- Lower part of the knob that lifts a teapot's lid; fingertips hook under its wide top.
- It stands on the flat middle of the lid, which is 0.7 mm sheet and 41 mm across. The lid must stay free of holes there, and no liquid may get in under the stem.
- A domed cap, 26.4 mm across, closes the top 12.2 mm above the lid. It grips the outside of the stem's mouth, 25.6 mm across, and must not pull off.
- A vent hole begins 18.5 mm from the lid's middle and must stay open.
- Load: under 2 N to lift the lid, with occasional harder pushes sideways.
- Steam below, hot washing. 100,000 a year.

Fingertips need something to hook under, so the stem flares from about 13 mm at the lid to 25.6 mm at the mouth. The same flare gives the cap a cone to grip.

It is a hollow cup of 0.4 mm stainless 304 with a closed, flat floor. The floor is ring welded to the lid, which seals the joint and needs no hole. The stem opens upward all the way, so a tube electrode can reach the floor from above, and the drawing punch comes out freely. It is drawn in stages from a disc and trimmed at 12.2 mm.

Below the mouth a short straight rim turns into a cone that narrows at 22 degrees, which keeps a closed-in skirt from sliding off. The wall is thin, but steel it remains: after filling, the stem is too hot to hold for long.

CAD program (CadQuery, mm):

```python
"""Knob stem."""

import cadquery as cq

KNOB_T = 0.4
STEM_R, STEM_H = 12.8, 12.2
STEM_CORNERS = [(6.5, 0), (7.4, 3.4), (11.3, 8.1), (STEM_R, 11.8)]
STEM_RADII = [1.2, 6, 6, 1]


def sheet_section(height, thickness):
    """The right half of a sheet that lies inside the stem's outline."""
    # The outline runs on past the axis and the rim, and is trimmed there below
    sheet = cq.Sketch().polygon(
        [
            (-STEM_R, 0),
            *STEM_CORNERS,
            (STEM_R, 2 * height),
            (-STEM_R, 2 * height),
            (-STEM_R, 0),
        ]
    )
    for (x, y), radius in zip(STEM_CORNERS, STEM_RADII):
        corner = cq.selectors.NearestToPointSelector((x, y, 0))
        sheet = sheet.vertices(corner).fillet(radius).reset()

    return (
        sheet.wires()
        .offset(-thickness, mode="s")
        .reset()
        .push([(STEM_R, 0)])
        .rect(2 * STEM_R, 2 * height, mode="i")
        .reset()
    )


result = (
    cq.Workplane("YZ")
    .placeSketch(sheet_section(STEM_H, KNOB_T))
    .revolve(360, (0, 0, 0), (0, 1, 0))
)
```
